Hold a 4.5 kg track gearmotor on the 4 mm aluminium floor of a robot's hull, with its shaft pointing out to the right and 67 mm above the floor. From the shaft's axis and the motor's face: the motor has a 40 mm pilot, 3 mm high, and M6 threads on a 60 mm square in its 80 mm square gearbox, from which the motor itself, 76 mm across and centred 40 mm inboard, lies back to 207 mm behind the axis; the first sprocket's hub begins 9.6 mm outside the face; a pillar 12 mm across stands 97 mm ahead, 18 mm inboard; the floor is free for 190 mm behind. One chain, 27 mm outside the face, can pull forward and another, 48 mm outside it, back, each with up to 2,630 N in its upper or its lower run, 30 mm above or below the axis. The floor can be drilled and reached from below. Sixty are needed a year, and as many mirrored ones for the left motor.

A pull of 2,630 N in a chain's upper run, 97 mm above the floor, tips the bracket with 256 N m. On a foot as short as the 80 mm gearbox, that would tear at a 4 mm sheet. So the base is 253 mm long, 165 mm back and 88 mm forward, where it stops short of the pillar. The far end screw then lifts with about 1,050 N even if it holds alone, whichever way the chain pulls.

I cut it from 8 mm 5052-H32 and bend it once, with a 12 mm inside radius. Eight millimetres leave 1.6 mm to the sprocket and give M6 threads in the base, so six screws come up from below without nuts.

The upright is 80 mm wide at the motor. Beside it a 45 mm high flange runs the full length and stiffens the base. As the base is longer behind than in front, the left bracket is the same blank bent the other way.

The part in CadQuery (millimetres):

```python
"""Motor bracket. The origin is on the floor below the shaft's axis, at the upright's outer face, 8 mm outside the motor's face;
x points forward, y inboard and z up."""

import math
import cadquery as cq

BELLY_Z = 64
BELLY_T = 4
FLOOR_Z = BELLY_Z + BELLY_T
AXLE_Z = 135
MOTOR_BOLTS = 60
MOTOR_BRACKET_T = 8
MOTOR_BRACKET_BEND = 12
MOTOR_BRACKET_W, MOTOR_TOE, MOTOR_BASE_XS, MOTOR_BASE_W = 80, 66, (-165, 88), 45  # the base ends short of the pillar
MOTOR_FOOT_YS, MOTOR_FOOT_EDGE = (30, 56), 10
MOTOR_FEET = [(x, y) for x in (-28, 28) for y in MOTOR_FOOT_YS] + [(x - math.copysign(MOTOR_FOOT_EDGE, x), MOTOR_FOOT_YS[0]) for x in MOTOR_BASE_XS]
CLEAR = {3: 3.4, 4: 4.5, 5: 5.5, 6: 6.6, 8: 9}


def angle_section(leg, arm, t):
    """A sheet bent square: the arm along +x, the leg along +y, the outer corner at the origin."""
    return [(0, 0), (arm, 0), (arm, t), (t, t), (t, leg), (0, leg)]


height, half, ends = AXLE_Z - FLOOR_Z, MOTOR_BRACKET_W / 2, MOTOR_BASE_XS
middle = sum(ends) / 2

bracket = (
    cq.Workplane("YZ", origin=(ends[0], 0, 0))
    .polyline(angle_section(height + half, MOTOR_TOE, MOTOR_BRACKET_T))
    .close()
    .extrude(ends[1] - ends[0])
    .edges(cq.selectors.NearestToPointSelector((middle, 0, 0)))
    .fillet(MOTOR_BRACKET_BEND + MOTOR_BRACKET_T)
    .edges(cq.selectors.NearestToPointSelector((middle, MOTOR_BRACKET_T, MOTOR_BRACKET_T)))
    .fillet(MOTOR_BRACKET_BEND)
)

for edge, end in zip((-half, half), ends):
    centre = ((edge + 2 * end) / 2, (MOTOR_BASE_W + 2 * height) / 2)
    size = (abs(2 * end - edge), 2 * height - MOTOR_BASE_W)
    upright_waste = cq.Workplane("XZ").center(*centre).rect(*size).extrude(-MOTOR_BRACKET_T).edges("|Y").fillet(15)
    floor_waste = cq.Workplane("XY").center(*centre).rect(*size).extrude(MOTOR_BRACKET_T).edges("|Z").fillet(15)
    bracket = bracket.cut(upright_waste).cut(floor_waste)

motor_holes = (
    cq.Workplane("XZ", origin=(0, 0, height))
    .rect(MOTOR_BOLTS, MOTOR_BOLTS, forConstruction=True)
    .vertices()
    .circle(CLEAR[6] / 2)
    .moveTo(0, 0)
    .circle(40.4 / 2)
    .extrude(-MOTOR_BRACKET_T)
)
foot_holes = cq.Workplane("XY").pushPoints(MOTOR_FEET).circle(6 / 2).extrude(MOTOR_BRACKET_T)

result = bracket.cut(motor_holes).cut(foot_holes)
```
